- Holds the two bearings of a shaft that carries a cooking drum overhung at its front end.
- Datum: rear face of the 6 mm plate that the unit is bolted to; plus is towards the drum, in mm.
- The plate has a 110.4 hole. A separate flange ring, bore 104.4, 14.5 thick, lies behind the plate and is welded to the housing.
- Bearings: two tapered roller bearings, 85 outside, 20.75 wide, large ends outwards, centres 120 apart. The front one's outer end is at +12.
- A shaft seal 85 × 10 sits ahead of the front bearing.
- The drum's hub turns from +26 onwards.
- Loads: 20 kg of food at +647, and 35 kg of drum at about +290.
- 37 rpm, a hot hub in front; 300 a year.

The loads put about 225 N m on the front bearing. Over 120 mm that is 1.9 kN at the rear and 2.4 kN in front, which bends the housing with less than 4 MPa. What counts is that both seats are round and in line.

It is turned from 304 hollow bar, which welds well to the flange. The outside steps from 110 to 104 at the datum. The larger part passes the plate's hole with 0.2 mm of clearance all round, and the step locates the flange ring.

Both seats are 84.97 mm, an N7 press fit, and are ground together after welding, which would distort them. Between them the bore narrows to 76 mm, giving each outer ring a shoulder of 4.5 mm. The front seat is 32.75 mm deep and also takes the seal. The front end stops at +24, 2 mm short of the hub.

The part in build123d (millimetres):

```python
"""Bearing housing. z runs along the shaft towards the drum; the brief's datum, the plate's rear face, is at z = -232."""

from math import hypot, radians, sin, tan
from build123d import *

WOK_T = 4
WOK_FLOOR = -170
WOK_BACK = WOK_FLOOR - WOK_T
WEB = -226
WEB_T = 6
HUB_L = 32
COLLAR = WOK_BACK - HUB_L
COLLAR_L = 14
CUP_D = 85
CUP_W = 20.75
BEARING_SPAN = 120
CUP_SEAT_R = (CUP_D - 0.03) / 2
FRONT_BEARING = COLLAR - COLLAR_L
REAR_BEARING = FRONT_BEARING - BEARING_SPAN
HOUSING_FRONT = COLLAR - 2
HOUSING_END = REAR_BEARING - CUP_W
HOUSING_D = 110
HOUSING_TAIL_D = 104
HOUSING_BORE = 76


def outline(corners):
    """A face from corners (x, y) or (x, y, radius)."""
    spots, ends = [Vector(c[0], c[1]) for c in corners], []
    for k, (c, p) in enumerate(zip(corners, spots)):
        back, ahead = (spots[k - 1] - p).normalized(), (spots[(k + 1) % len(spots)] - p).normalized()
        r, half = c[2] if len(c) > 2 else 0, radians(back.get_angle(ahead)) / 2
        ends.append((p + back * r / tan(half), p + (back + ahead).normalized() * (r / sin(half) - r), p + ahead * r / tan(half)) if r else (p,))
    edges = []
    for here, there in zip(ends, ends[1:] + ends[:1]):
        if len(here) == 3:
            edges.append(Edge.make_three_point_arc(*here))
        if (there[0] - here[-1]).length > 1e-6:
            edges.append(Edge.make_line(here[-1], there[0]))
    return Face(Wire(edges))


def turned(profile, plane=Plane.XY, mode=Mode.ADD):
    """Revolves corners (radius, height) about the plane's normal."""
    revolve(plane.location * (Plane.XZ * outline(profile)), Axis(plane.origin, plane.z_dir), mode=mode)


def broken(profile):
    """A turned profile whose corners with a third number get a chamfer of that size."""
    out = []
    for k, (r, z, *c) in enumerate(profile):
        for other in (profile[k - 1], profile[(k + 1) % len(profile)]) if c else ():
            far = hypot(other[0] - r, other[1] - z)
            out.append((r + (other[0] - r) * c[0] / far, z + (other[1] - z) * c[0] / far))
        out += [] if c else [(r, z)]
    return out


WEB_BACK = WEB - WEB_T
HOUSING = broken([
    (CUP_SEAT_R, HOUSING_END, 1), (HOUSING_TAIL_D / 2, HOUSING_END, 1), (HOUSING_TAIL_D / 2, WEB_BACK), (HOUSING_D / 2, WEB_BACK),
    (HOUSING_D / 2, HOUSING_FRONT, 1),
    (CUP_SEAT_R, HOUSING_FRONT, 1), (CUP_SEAT_R, FRONT_BEARING - CUP_W), (HOUSING_BORE / 2, FRONT_BEARING - CUP_W), (HOUSING_BORE / 2, REAR_BEARING),
    (CUP_SEAT_R, REAR_BEARING),
])

with BuildPart() as part:
    turned(HOUSING)

result = part.part
```
